- Fixed axle of a wheel with a motor inside, held at one end. z = 0 is the wheel's middle, + toward the clamp.
- Clamp: 20 H7 bore from z = 53; its pad needs a flat on top, 18 from the far side, z 53 to 80.
- Bearings: 25 bore, z -31 to -19, floating, then a 1.5 gap for a 26 x 31 wave washer; 20 bore, z 26 to 38, located both ways.
- Lip seal for 20, z 40.5 to 47.5.
- Stator hub: 24 bore, z -10 to 10, 6 x 6 x 18 key on top, circlip.
- A 7 mm cable enters at the clamp end through an M12 x 1.5 gland, 21 long, 10.5 across. Bundles of 5 and 3.3 mm leave at opposite sides, somewhere from z 12 to 26, each through a rubber liner, 8 outside and 7 inside.
- Five wires go on to a 23.5 board at z = -32.4: two M2.5 screws 17 apart, plug room 11.8 x 28.
- 1,962 N upward at z = 0; 22 N m torque.
- 3,000 a year.

The clamp's edge sees 1,962 × 0.053 = 104 N m. With a 9 mm cable bore and the flat, that section reaches about 160 MPa, so I take 42CrMo4, which yields above 650.

It is turned from bar. A 31 mm collar stops the stator hub on one side and the wave washer on the other. From there the steps fall both ways, so everything slides on from its own end. Bearing seats are ground 0.01 under size to let the inner rings slide, and the seal lip runs on the smaller one.

The flat is closed at both ends by 30° ramps, so the pad also holds the axle endwise. Both wire holes are 8 mm, slant 25° to ease the bend and lie at the sides, near the neutral line of bending. The nose is relieved 0.5 mm between its two screw pads, which keeps steel off the board's tracks.

The part in build123d (millimetres):

```python
"""Shaft."""

import math
from build123d import *

LEAD = 0.5  # how far the flat's cut reaches beyond the stub's surface
EDGE = 0.3  # lead-ins and corners of small features
SLIDE = 0.02  # clearance of the bores that slide on the shaft's ground seats
INNER_FIT = 0.01  # g6: both inner rings stand still under their load and slide on the shaft
COVER_BEARING = (20, 42, 12)
CAP_BEARING = (25, 47, 12)
CAP_BEARING_Z, COVER_BEARING_Z = -31, 26  # their faces toward -z
CAP_BOSS_Z, COVER_SHOULDER_Z = CAP_BEARING_Z + CAP_BEARING[2], COVER_BEARING_Z + COVER_BEARING[2]
WAVE_GAP = 1.5
STUB_D, STUB_Z, SHAFT_END = 19.98, 49, 88  # 20 h7 stub for the vehicle's clamp block
FLAT_Y, FLAT_ENDS = 8, (53, 80)  # the flat is closed at both ends, so the clamp's pad holds the axle endwise too
RAMP, TAPER_L = 30, 1.2  # degrees of the flat's ends and of the shaft's end tapers, which bearings and seal pass
COLLAR_D, HUB_BORE, HUB_Z = 31, 24, 10
NOSE_Z, SHOULDER_R = -32.4, 0.4  # the encoder board lies on the nose
RELIEF_W, RELIEF_DEPTH = 12, 0.5  # keeps the nose off the tracks on the board's back
SOCKET_ROOM_D, SOCKET_ROOM_L = 11.8, 28  # takes the board's socket and the slack of its wires
CABLE_BORE, DRILL_POINT = 9, 140
GLAND_THREAD = 12
GLAND_PITCH = 1.5
GLAND_TAP_L = 8
GLAND_SCREW_L = 9
GLAND_RING_L = 10
GLAND_WASHER_T = 1
GLAND_HOLE_D, GLAND_HOLE_L = GLAND_THREAD - GLAND_PITCH, GLAND_SCREW_L + GLAND_RING_L + 2 * GLAND_WASHER_T
EXIT_D, EXIT_Z, EXIT_SLANT = 8, 23, 25  # side holes for the wires, from where they meet the axis
EXIT_ANGLES = (0, 180)  # one for the phases, one for the Hall wires; both lie where the load doesn't stretch the shaft
KEY_W = 6
KEY_L = 18
KEY_DEPTH = 3.5
COLLAR_Z = CAP_BOSS_Z + WAVE_GAP
HUB_CLIP = (22.9, 1.2, 3, 4.4, 2)  # DIN 471 24 x 1.2
BEARING_CLIP = (19, 1.2, 2.6, 4, 2)  # DIN 471 20 x 1.2, behind the inner ring of the 6004
CLIP_PLAY = 0.1
CLIP_GROOVES = [(d, z, z + t + CLIP_PLAY) for (d, t, *_), z in ((BEARING_CLIP, COVER_SHOULDER_Z - CLIP_PLAY), (HUB_CLIP, HUB_Z))]
BOARD_SCREW_D = 2.5
BOARD_SCREW_R = 8.5
BOARD_SCREW_ANGLES = (90, 270)
BOARD_DRILL_L = 7
ON_BASE = (Align.CENTER, Align.CENTER, Align.MIN)
EXITS = [Rot(0, 0, angle) * Location((0, 0, EXIT_Z), (0, 90 + EXIT_SLANT, 0)) for angle in EXIT_ANGLES]


def tan(degrees):
    return math.tan(math.radians(degrees))


def half_section(*corners):
    """A sketch to revolve, through corners (diameter, z) or (diameter, z, fillet radius)."""
    with BuildSketch(Plane.XZ) as section:
        with BuildLine():
            Polyline([(d / 2, z) for d, z, *_ in corners], close=True)
        make_face()
        for d, z, *radius in corners:
            if radius:
                fillet(section.vertices().sort_by_distance((d / 2, z))[0], radius[0])
    return section.sketch


def band(bore, outside, z0, z1):
    """The half section of a plain ring."""
    return half_section((bore, z0), (outside, z0), (outside, z1), (bore, z1))


def circles(piece, *places):
    """The round edges of a piece at places (diameter, z)."""
    return [edge for edge in piece.edges().filter_by(GeomType.CIRCLE)
            if any(abs(2 * edge.radius - d) < 1e-3 and (edge.arc_center - Vector(0, 0, z)).length < 1e-3 for d, z in places)]


def shaft_steps():
    """Diameter and ends of each step: 6005 seat, collar, stator seat, 6004 and seal seat, stub"""
    diameters = [CAP_BEARING[0] - INNER_FIT, COLLAR_D, HUB_BORE - SLIDE, COVER_BEARING[0] - INNER_FIT, STUB_D]
    ends = [NOSE_Z, COLLAR_Z, -HUB_Z, COVER_BEARING_Z, STUB_Z, SHAFT_END]
    return list(zip(diameters, ends, ends[1:]))


steps = shaft_steps()
cap_seat, _, hub_seat, cover_seat, _ = steps
outside = [(d, z) for d, *ends in steps for z in ends]
taper, point = 2 * TAPER_L * tan(RAMP), 0.5 / tan(DRILL_POINT / 2)
room_z, gland_z = NOSE_Z + SOCKET_ROOM_L, SHAFT_END - GLAND_HOLE_L
with BuildPart() as shaft:
    revolve(half_section((CABLE_BORE, room_z + point * (SOCKET_ROOM_D - CABLE_BORE)), (SOCKET_ROOM_D, room_z), (SOCKET_ROOM_D, NOSE_Z),
                         (cap_seat[0] - taper, NOSE_Z), (cap_seat[0], NOSE_Z + TAPER_L), *outside[1:-1],
                         (STUB_D, SHAFT_END - TAPER_L), (STUB_D - taper, SHAFT_END), (GLAND_THREAD, SHAFT_END),
                         (GLAND_THREAD, SHAFT_END - GLAND_TAP_L), (GLAND_HOLE_D, SHAFT_END - GLAND_TAP_L), (GLAND_HOLE_D, gland_z),
                         (CABLE_BORE, gland_z)), Axis.Z)
    chamfer(circles(shaft, (hub_seat[0], COVER_BEARING_Z)), EDGE)
    fillet(circles(shaft, (cap_seat[0], COLLAR_Z), hub_seat[:2], cover_seat[:2]), SHOULDER_R)
    for d, *ends in CLIP_GROOVES:
        revolve(band(d, COLLAR_D, *ends), Axis.Z, mode=Mode.SUBTRACT)
    with BuildSketch(Plane.ZY), Locations((sum(FLAT_ENDS) / 2, FLAT_Y)):
        rise = STUB_D / 2 + LEAD - FLAT_Y
        Trapezoid(FLAT_ENDS[1] - FLAT_ENDS[0] + 2 * rise / tan(RAMP), rise, 180 - RAMP, align=(Align.CENTER, Align.MIN))
    extrude(amount=STUB_D, both=True, mode=Mode.SUBTRACT)
    with BuildSketch(Plane.ZX.offset(HUB_BORE / 2 - KEY_DEPTH)):
        SlotOverall(KEY_L, KEY_W)
    extrude(amount=KEY_W, mode=Mode.SUBTRACT)
    with Locations(*EXITS):
        Cylinder(EXIT_D / 2, STUB_D, align=ON_BASE, mode=Mode.SUBTRACT)
    # The nose carries the encoder board on two pads with M2.5 threads
    with Locations((0, 0, NOSE_Z)):
        Box(COLLAR_D, RELIEF_W, RELIEF_DEPTH, align=ON_BASE, mode=Mode.SUBTRACT)
        with PolarLocations(BOARD_SCREW_R, 2, BOARD_SCREW_ANGLES[0]):
            Cylinder(BOARD_SCREW_D / 2, BOARD_DRILL_L, align=ON_BASE, mode=Mode.SUBTRACT)

result = shaft.part
```
